- Closes the front of a quadcopter's flat body and carries its switch and two power plugs.
- Stands between two plates, 2 mm thick, whose inner faces are 50 mm apart. Each plate has three slots, 19 x 1.2 mm, at -72, 0 and +72 mm from the wall's middle.
- Arm brackets at both ends leave 240 mm of length.
- All openings are centred 25 mm above the lower plate. The switch needs a 19 mm square in the middle.
- The plugs sit at ±52.5 mm. Each needs 21 x 9 mm, round at the inboard end and square outboard, with M2.5 screws 33 mm apart.
- It carries only the push of a hand on a plug. The plates do the structural work.
- Dry, dusty outdoor use; low mass matters. 200 a year.

With only plug forces to carry, the wall can be thin: 1 mm carbon-epoxy sheet (stock class phenolic laminate), drilled and routed in one set-up.

It is 238 mm long, which leaves 1 mm to the bracket at each end, and 50 mm high to fill the gap. Three tabs on each long edge, 18 mm long and 2 mm high, enter the plates' slots, so the wall is trapped when the body closes and needs no screws. Their tips are tapered 1 mm to find the slots. A router cannot leave a sharp inside corner, so each tab root has a 1.1 mm radius relief; without it the wall's edge would ride up on the corner instead of seating on the plate.

The plug openings follow the plugs' shape, with 1.1 mm corners at the square end and 2.9 mm screw holes. The switch opening has the same corners.

The model, in CadQuery:

```python
"""Front wall."""

import cadquery as cq

CLEAR = {2: 2.4, 2.5: 2.9, 3: 3.4, 4: 4.3}  # clearance holes, ISO 273; M4 of the fine series
PLATE_T = 2
WALL_T = 1
BODY_H = 50  # between the plates
WALL_L = 238
WALL_TABS = (-72, 0, 72)
TAB_L = 18
TAB_TAPER = 1
TAB_RELIEF_R = 1.1
PORT_SQUARE, PORT_L, PORT_H, PORT_Y, PORT_SCREWS, PORT_R = 19, 21, 9, 52.5, 33, 1.1


def tabbed_wall(x0, x1, height, tabs):
    """A wall's outline from y = 0 up, with tapered tabs for the plates above and below and reliefs at their roots."""
    half = TAB_L / 2
    wall = cq.Workplane("XY").moveTo(x0, 0)
    # along the bottom to the right, then along the top to the left
    for y, s, end in ((0, 1, x1), (height, -1, x0)):
        for x in sorted(tabs, reverse=s < 0):
            wall = (
                wall.lineTo(x - s * (half + 2 * TAB_RELIEF_R), y)
                .threePointArc((x - s * (half + TAB_RELIEF_R), y + s * TAB_RELIEF_R), (x - s * half, y))
                .lineTo(x - s * half, y - s * (PLATE_T - TAB_TAPER))
                .lineTo(x - s * (half - TAB_TAPER), y - s * PLATE_T)
                .lineTo(x + s * (half - TAB_TAPER), y - s * PLATE_T)
                .lineTo(x + s * half, y - s * (PLATE_T - TAB_TAPER))
                .lineTo(x + s * half, y)
                .threePointArc(
                    (x + s * (half + TAB_RELIEF_R), y + s * TAB_RELIEF_R),
                    (x + s * (half + 2 * TAB_RELIEF_R), y),
                )
            )
        wall = wall.lineTo(end, y)
        if s > 0:
            wall = wall.lineTo(x1, height)
    return wall.close()


def make_body_wall():
    return tabbed_wall(-WALL_L / 2, WALL_L / 2, BODY_H, WALL_TABS).extrude(WALL_T)


# for a panel plug: square outboard, round inboard
port = (
    cq.Workplane("XY", origin=(PORT_Y, BODY_H / 2, 0))
    .moveTo(PORT_L / 2, -PORT_H / 2)
    .lineTo(PORT_L / 2, PORT_H / 2)
    .lineTo((PORT_H - PORT_L) / 2, PORT_H / 2)
    .threePointArc((-PORT_L / 2, 0), ((PORT_H - PORT_L) / 2, -PORT_H / 2))
    .close()
    .extrude(WALL_T)
    .edges(">X and |Z")
    .fillet(PORT_R)
)
screws = (
    cq.Workplane("XY", origin=(PORT_Y, BODY_H / 2, 0))
    .pushPoints([(-PORT_SCREWS / 2, 0), (PORT_SCREWS / 2, 0)])
    .circle(CLEAR[2.5] / 2)
    .extrude(WALL_T)
)
ports = port.union(screws).mirror("YZ", union=True)

square = (
    cq.Workplane("XY", origin=(0, BODY_H / 2, 0))
    .rect(PORT_SQUARE, PORT_SQUARE)
    .extrude(WALL_T)
    .edges("|Z")
    .fillet(PORT_R)
)

result = make_body_wall().cut(ports).cut(square)
```
